A plain, hardened shaft of 127 mm, ground to 126.95 mm, runs across under a crane boom and takes a lift cylinder's eye on each end; this piece seats it on one side. It sits in a 25 mm plate whose outer face is 473 mm from the boom's middle and whose edge is rounded to 110 mm about the shaft. The cylinder's eye begins at 475 mm and pushes with up to 430 kN. Inboard of the plate there is free room under a beam, whose underside is 117 mm above the shaft's axis. The shaft must neither turn nor wander in its seat, rain and dust get everywhere, and yearly need is four.

A 25 mm plate alone would bear on the shaft with 430,000 / (127 × 25.4) = 133 MPa. A boss 60 mm long brings that to 56 MPa.

It may not grow outward, as the cylinder's eye is 2 mm away. So it ends flush with the plate's outer face and reaches 35 mm inward, under the beam. This also keeps the shaft's overhang short.

It is turned from S355 with an outside diameter of 165 mm, which leaves a 19 mm wall and 34 mm to the beam. It is welded in and then bored in line with its fellow, so that the shaft passes both.

An M16 set screw enters a pocket in the shaft with its dog point. Its hole is 16 mm from the inner end, 10 mm clear of the plate, where a key reaches it from below.

A screw that only presses on the shaft would not surely keep it from turning. When the eye swings under full push, it drags at the shaft's surface with about 0.1 × 430 = 43 kN. An M12 screw presses with some 20 kN on a hardened surface, and so grips with only 2 × 0.15 × 20 = 6 kN. The seat's own friction may be no greater than the drag once water or grease gets in. The dog point is 12 mm thick and can take the whole 43 kN, at 43,000 / 113 = 380 MPa in shear, under half of what its hardened steel bears.

The shaft's designer is asked for two pockets, 12 mm wide and 9 mm deep, underneath and 429 mm to each side of the middle, and for two screws M16 × 25 to ISO 4028, with thread lock, as they point down and the drag reverses with each swing. The pockets are drilled through the bosses' tapped holes, with a carbide drill in a guide bush and the shaft in its seats, so that both points bear together. The cylinder pushes nearly along the boom, so a pocket underneath lies where bending hardly stresses the shaft.

The part in CadQuery (millimetres):

```python
"""Lift boss, about the shaft's axis. Its inner end lies on z = 0, 413 mm from the boom's middle; z points outward, and -y down."""

import cadquery as cq

LIFT_SHAFT_D = 127
LIFT_BOSS, LIFT_SCREW = (165.1, 60), 16


def turned(*profile):
    """A round piece about z, from its half section (radius, z)."""
    return cq.Workplane("XZ").polyline(profile).close().revolve(360, (0, 0, 0), (0, 1, 0))


def ring(outside, bore, length, lead=1.0):
    """A ring on z = 0, with lead-in chamfers."""
    r, a = outside / 2, bore / 2
    return turned((a + lead, 0), (r - lead, 0), (r, lead), (r, length - lead), (r - lead, length), (a + lead, length), (a, length - lead), (a, lead))


outside, length = LIFT_BOSS
result = (
    ring(outside, LIFT_SHAFT_D, length)
    .copyWorkplane(cq.Workplane("XZ", origin=(0, -outside / 2, LIFT_SCREW)))
    .circle(8)  # set screw M16, whose dog point enters the shaft
    .cutBlind(-((outside - LIFT_SHAFT_D) / 2 + 5))
)
```
